- Lid in a toy car's bonnet that turns up through 93° and shows a robot's head. The lid carries the back half of that head.
- Datum: the hinge axis with the head upright; x across, y rearward, z up, in mm.
- Bearings: open slots 3.15 wide, from x ±13.2 to ±16.4.
- Opening: 26 wide, reaching 38.4 from the axis. Shut, the lid's inner face (y 5.9) lands on two ledges at z 32 to 35.5, outside x ±11.2.
- Face: meets the back half at y −6.5. Its outline is 17 to 23 wide from z 5.5 to 31.8, with a crest about 8 wide up to z 33. It has a cored screw boss at (0, 19) and a 2.5 long key in its crest.
- Drive: a 3 mm pin crossing the centre plane. It circles the axis with the lid, 10 away when upright (at 12° forward of straight down), 16.7 when shut. In assembly it enters from below.
- Torque under 0.01 N m; 200,000 a year.

Lid, back of the head, trunnions and drive fork all turn together, so they become one ABS moulding. One slide forms the fork's slot.

The lid is 25.4 mm wide, 0.3 mm clear on each side, and 1.2 mm thick. Cheeks at its foot carry 3 mm trunnions that reach x ±15.8.

The pin's distance from the axis changes, so it runs in a radial slot and not in a hole. The slot's front flank lies along the pin's line, and the head's weight keeps it there. The rear flank opens by 8°, so the pin finds its way in from below. The fork is 2.6 mm thick and reaches 18.8 mm from the axis, past the pin's furthest place. At 0.01 N m the pin presses with 1 N.

The half head is hollow with walls of about 1.5 mm, and the face's key sits inside its crest. A hollow post takes the screw from behind and ends in a 1.2 mm seat at the face.

The model, in CadQuery:

```python
"""Hatch."""

import math
import cadquery as cq

WALL = 1.2
DRAFT, LEAST_DRAFT = 1, 0.6
PIVOT_PLAY = 0.15
SCREW_HOLE_D = 2.4
JOURNAL_D = 3
JOURNAL_HOLE_D = JOURNAL_D + PIVOT_PLAY


def turned(point, degrees, about=(0, 0)):
    c, s, u, v = math.cos(math.radians(degrees)), math.sin(math.radians(degrees)), point[0] - about[0], point[1] - about[1]
    return about[0] + u * c - v * s, about[1] + u * s + v * c


def polar(centre, radius, degrees):
    return turned((centre[0] + radius, centre[1]), degrees, centre)


def bearing(a, b):
    return math.degrees(math.atan2(b[1] - a[1], b[0] - a[0]))


FORK_WAY = -102
FORK_ENTRY = -94
FORK_PIN_R = 10


def whole(half):
    """An outline from its half at u >= 0."""
    return [*half, *((-u, v) for u, v in half[::-1] if u)]


def inset(outline, d):
    """The outline, given counterclockwise, with every side moved inward by d."""
    moved = []
    for a, p, b in zip(outline[-1:] + outline[:-1], outline, outline[1:] + outline[:1]):
        n, m = (polar((0, 0), 1, bearing(s, t) + 90) for s, t in ((a, p), (p, b)))
        k = d / (1 + n[0] * m[0] + n[1] * m[1])
        moved.append((p[0] + k * (n[0] + m[0]), p[1] + k * (n[1] + m[1])))
    return moved


def pad(outline, start, end, draft=DRAFT):
    """The outline in (x, z) at y = start, extruded to y = end; it narrows on the way."""
    top = inset(outline, abs(end - start) * math.tan(math.radians(draft)))
    low = [cq.Vector(x, start, z) for x, z in outline]
    high = [cq.Vector(x, end, z) for x, z in top]
    sides = [(low[k - 1], low[k], high[k], high[k - 1]) for k in range(len(low))]
    faces = [cq.Face.makeFromWires(cq.Wire.makePolygon(f, close=True)) for f in (low, high, *sides)]
    return cq.Workplane(obj=cq.Solid.makeSolid(cq.Shell.makeShell(faces)))


def peg(centre, d, start, end, draft=DRAFT):
    """A round boss or hole along -y, narrowing from start to end."""
    length = start - end
    tip = d / 2 - length * math.tan(math.radians(draft))
    return cq.Workplane(obj=cq.Solid.makeCone(d / 2, tip, length, cq.Vector(centre[0], start, centre[1]), cq.Vector(0, -1, 0)))


def plate(outline, x0, x1):
    """A plate with this outline in (y, z); a corner's third number is its radius."""
    body = cq.Workplane("YZ", origin=(x0, 0, 0)).polyline([p[:2] for p in outline]).close().extrude(x1 - x0)
    for y, z, r in (p for p in outline if p[2:]):
        body = body.edges(cq.selectors.NearestToPointSelector(((x0 + x1) / 2, y, z))).fillet(r)
    return body


HATCH_W = 25.4
TRUNNION_D = 3
HEAD_FORK_T = 2.6
HATCH_TOP, HATCH_INNER_Y, HEAD_SPLIT_Y = 36.6, 5.9, -6.5
HEAD = whole([(8.6, 5.5), (10.4, 8), (10.6, 15), (11.6, 20.5), (10.3, 31.8), (4.6, 31.9), (4, 33)])
HEAD_SCREW, HATCH_PIN = (0, 19), polar((0, 0), FORK_PIN_R, FORK_WAY)


def head_fork_slot():
    """The head's weight keeps the front flank on the pin; the rear flank opens out, to let the pin in as the bonnet is lowered."""
    r = JOURNAL_HOLE_D / 2
    front, rear = [(-2, -r, 1.2), (7.7, -r), (9.6, -r - 0.9)], [(9.6, r + 0.6), (7.7, r), (-2, r, 1.2)]
    return [(*turned((HATCH_PIN[0] + u, HATCH_PIN[1] + v), way, HATCH_PIN), *corner) for way, flank in ((FORK_WAY, front), (FORK_ENTRY, rear)) for u, v, *corner in flank]


outer = HATCH_INNER_Y + WALL
fork = [turned(p, FORK_WAY) for p in ((5, -5.2), (18.8, -3.9), (18.4, 5), (8, 5.2))]

hatch = (
    cq.Workplane("XY", origin=(0, HATCH_INNER_Y, -2))
    .box(HATCH_W, WALL, HATCH_TOP + 2, centered=(True, False, False))
    .edges("|Y and >Z")
    .fillet(3)
)
hatch = hatch.union(pad(inset(HEAD, -0.3), HATCH_INNER_Y, HEAD_SPLIT_Y, 1.4))
hatch = hatch.cut(pad(inset(HEAD, 1.2), HEAD_SPLIT_Y, HATCH_INNER_Y))
hatch = hatch.union(peg(HEAD_SCREW, 7.8, HATCH_INNER_Y, HEAD_SPLIT_Y))
hatch = hatch.cut(peg(HEAD_SCREW, 5.3, outer, HEAD_SPLIT_Y + WALL))
hatch = hatch.cut(cq.Workplane("XZ").center(*HEAD_SCREW).circle(SCREW_HOLE_D / 2).extrude(8))

# cheeks with the trunnions, and the fork that the drive pin works
cheek = (
    cq.Workplane("XY", origin=(0, 0, -3))
    .polyline([(10.1, 6.2), (HATCH_W / 2, 6.2), (HATCH_W / 2 + 0.1, 0), (HATCH_W / 2, -3), (10.2, -3)])
    .close()
    .extrude(15)
    .intersect(plate([(6.2, -2), (6.2, 11), (4.2, 6.2), (-2.4, 2.4, 1), (-2.4, -1.9, 1)], 9, 14))
    .union(cq.Workplane("YZ", origin=(12, 0, 0)).circle(TRUNNION_D / 2).extrude(3.8))
)
hatch = hatch.union(cheek).union(cheek.mirror("YZ"))

# the fork thins from the hatch towards y = -10
root = HEAD_FORK_T / 2
tip = root - 16.2 * math.tan(math.radians(LEAST_DRAFT))
lug = plate(
    [(6.2, -2), (6.2, 6), (-3, 5.8), (*fork[0], 3), (*fork[1], 0.8), (*fork[2], 0.8), fork[3]],
    -root - 1,
    root + 1,
).intersect(
    cq.Workplane("XY")
    .polyline([(-root, 6.2), (-tip, -10), (tip, -10), (root, 6.2)])
    .close()
    .extrude(30, both=True)
)
hatch = hatch.union(lug).cut(plate(head_fork_slot(), -3, 3))

result = hatch
```
